The wrist of an underwater arm rolls by a frameless motor and a hollow reducer. Design the piece that joins the motor's rotor to the reducer's input and carries the encoder's ring. Datum: the end face of the reducer's input, z = 0, plus toward the encoder.

The input is a steel ring, 32 mm outside and 19 mm inside, free for 6.6 mm below z = 0. The rotor has a 26 mm bore and lies from z = 6.5 to 20.5. Round it, the stator's windings leave 37 mm free from z = 2.5 to 6.5. The encoder's ring has a 10 mm bore and lies from z = 20.9 to 25.9. A fixed tube, 6.35 mm across, runs through everything on the axis and must not be touched.

Peak torque is 0.54 N m. It runs in oil. Two per vehicle, 24 a year.

All seats must run true to one axis, and the torque is small, so I turn the hub from 6061, which also keeps the turning mass low.

At the reducer's end a 36 mm cup is pressed 5.5 mm over the 32 mm input, with 0.06 mm of interference, until its floor meets the input's face. The outside then drops to 30 mm, well inside the windings, and this step stops the rotor at z = 6.5. The rotor is glued on a 25.96 mm seat.

The encoder's ring goes on a 9.95 mm stub against a 13 mm shoulder. Rotor and ring are both fitted from the same end.

The way through is 7.5 mm, which leaves 0.6 mm round the fixed tube and 1.2 mm of wall under the encoder's ring. Below z = 17 the bore opens to 19 mm, like the input's own.

The model, in FreeCAD:

```python
"""Rotor hub. Here z runs the other way: the end face of the reducer's input lies at z = 58.5, and the encoder is toward minus."""

import FreeCAD as App
import Part
from FreeCAD import Vector

WRIST_SEAM = 94
WRIST_BOARD_Z = 22
ROLL_MOTOR_Z = 45
ENCODER_RISE = 9
ENCODER_L = 5
BOARD_T = 1.6
PRESS = 0.04
GLUE = 0.05


def section(points):
    """Half of a turned piece's section, from (diameter, z)."""
    corners = [Vector(d / 2, 0, z) for d, z in points]
    return Part.Face(Part.makePolygon(corners + corners[:1]))


ENCODER_BORE = 10
ENCODER_Z = BOARD_T + ENCODER_RISE


def encoder_stub(board_z, face):
    """The seat of the encoder's ring, and its shoulder on a shaft's end face."""
    start = board_z + ENCODER_Z
    return [(ENCODER_BORE - 0.8, start), (ENCODER_BORE - GLUE, start + 0.4), (ENCODER_BORE - GLUE, start + ENCODER_L), (13, start + ENCODER_L), (13, face)]


WRIST_STATOR = 14
HUB_WAY = 7.5  # it turns clear of the fixed tube
HUB_FACE, HUB_END = ROLL_MOTOR_Z - WRIST_STATOR / 2 + 0.5, WRIST_SEAM - 35.5

end, stack, face = HUB_END, ROLL_MOTOR_Z + WRIST_STATOR / 2, HUB_FACE
outside = [(25, face), (25.96, face + 0.5), (25.96, stack), (30, stack), (30, end - 2), (36, end - 2), (36, end + 5.5)]
inside = [(32 - 1.5 * PRESS, end + 5.5), (32 - 1.5 * PRESS, end), (19, end), (19, face + 3), (HUB_WAY, face + 3)]
profile = section([(HUB_WAY, WRIST_BOARD_Z + ENCODER_Z), *encoder_stub(WRIST_BOARD_Z, face), *outside, *inside])
hub = profile.revolve(Vector(0, 0, 0), Vector(0, 0, 1), 360)

result = hub
Part.show(result)
```
